In each of the terminal's two joint drives, the thin steel cup of a strain wave gear must be centred on the output shaft and held to it without slipping at 15 N m, the limit set for launch vibration. The cup's boss is 17.8 mm across and 2.35 mm thick, with a 6 mm bore and six 3.4 mm holes on a 12 mm circle. It lies on a flat face of the shaft, which has a 6 mm bore and six M3 threads, 8.5 mm deep, in line with those holes. Above the boss 14.8 mm are free before the wave generator. The drive works in vacuum from -20 to 50 °C. We need four pieces a year.

The torque passes by friction between cup and shaft, so this piece has to centre the two and spread the screws' force. Six M3 of class 12.9 at 2.2 N m pull about 3.7 kN each: 6 × 3,700 × 0.15 × 0.006 = 20 N m, against 15.

I turn it from 303 stainless bar and passivate it. The spigot is 5.98 mm across and 5 mm long, so it goes through the boss and 2.65 mm into the shaft. A 0.4 mm chamfer leads it in. The flange is 1.5 mm thick and as wide as the boss, 17.8 mm, because the 5.5 mm screw heads reach out to 17.5 mm. It spreads 22 kN over about 166 mm² of boss, or 130 MPa. With the 3 mm heads on top, 4.5 of the 14.8 mm are used. The six holes are drilled in a collet. A 3 mm bore runs through the middle.

The model, in FreeCAD:

```python
"""Cup clamp. Centres the gear's cup on the output shaft and spreads the screws' load.

z = 0 is the flange's face on the boss. The spigot points up, into the shaft, and the screw heads lie below: upside down to the brief.
"""

import math
import FreeCAD as App
import Part
from FreeCAD import Vector

CLEAR = {2: 2.4, 2.5: 2.9, 3: 3.4, 4: 4.5, 5: 5.5, 6: 6.6}
FIT = 0.02  # a pilot is this much under its bore
LEAD = 0.4  # lead-in chamfer
CUP_BOSS = 17.8
CUP_BORE = 6
CUP_CIRCLE = 12
CUP_SCREW = 3
CLAMP_T, CLAMP_SPIGOT = 1.5, 5


def circle_of(d, turns):
    return [(d / 2 * math.cos(math.radians(a)), d / 2 * math.sin(math.radians(a))) for a in turns]


CUP_HOLES = circle_of(CUP_CIRCLE, range(0, 360, 60))


def clamp_outside():
    spigot = CUP_BORE - FIT
    flange = Part.makeCylinder(CUP_BOSS / 2, CLAMP_T, Vector(0, 0, -CLAMP_T))
    pilot = Part.makeCylinder(spigot / 2, CLAMP_SPIGOT - LEAD)
    lead = Part.makeCone(spigot / 2, spigot / 2 - LEAD, LEAD, Vector(0, 0, CLAMP_SPIGOT - LEAD))
    return flange.multiFuse([pilot, lead]).removeSplitter()


bore = Part.makeCylinder(3 / 2, CLAMP_T + CLAMP_SPIGOT + 2, Vector(0, 0, -CLAMP_T - 1))
holes = [Part.makeCylinder(CLEAR[CUP_SCREW] / 2, CLAMP_T + 2, Vector(x, y, -CLAMP_T - 1)) for x, y in CUP_HOLES]
clamp = clamp_outside().cut([bore, *holes])

result = clamp
Part.show(result)
```
